A robot's tool gets power and signals through sprung pins that press on fixed contacts. This is one fixed contact. Datum: its touching face, z = 0.
- Sprung pin: about 1 N, square to the face, 5,000 touches. It may land slightly off centre.
- Neighbours: identical contacts 2 mm away in both directions. Keep at least 0.5 mm of air between them.
- Plastic is moulded round it from z = 0.1 to 2.5 and must hold it against the pin's push.
- Circuit board: from z = 2.5 to 3.3, with a 1.0 mm plated hole. The joint is soldered and inspected from the far side.
- Current: 0.5 A at 24 V.
- Moist air on the touching face.
- Twelve go into each unit, 48,000 a year.

At 48,000 a year, a headed pin wastes less metal than a turned one and takes only two blows. Brass C260 forms well cold and solders well. Gold over nickel keeps the face clean at 1 N, where an oxide film would matter.

The head is 1.4 mm across, as large a target as the grid sensibly allows: it leaves 0.6 mm to the next one. It is 0.4 mm thick. The plastic grips the upper 0.3 mm, and the shoulder behind the head takes the pin's push. The rim of the face has a 0.1 mm radius.

The shank is 0.8 mm, which leaves 0.1 mm all round in the board's hole for solder. It is 4.1 mm long from the face, so 0.8 mm stands out of the board for a visible joint. A small chamfer at its end helps it find the hole when twelve go in together.

The model, in OpenSCAD:

```openscad
// Contact. A flat-headed target for one of the tool's sprung pins; its face is z = 0.

$fn = 96;

pad_d = 1.4;
pad_z = 6;
pad_proud = 0.1;
pad_t = 0.4;
pin_d = 0.8;
pin_tail = 0.8;  // the tails stand so far out of the board
insulator_top_z = 8.5;
board_t = 0.8;
board_top_z = insulator_top_z + board_t;
pin_l = board_top_z + pin_tail - pad_z;

module half() {
    polygon(concat(
        [[0, 0]],
        // rounded edge of the face
        [for (a = [-90 : 5 : 0])
            [pad_d / 2 - pad_proud + pad_proud * cos(a), pad_proud + pad_proud * sin(a)]],
        [
            [pad_d / 2, pad_t],
            [pin_d / 2, pad_t],
            // chamfered end of the pin
            [pin_d / 2, pin_l - pad_proud],
            [pin_d / 2 - pad_proud, pin_l],
            [0, pin_l]
        ]
    ));
}

module contact() {
    rotate_extrude() half();
}

contact();
```
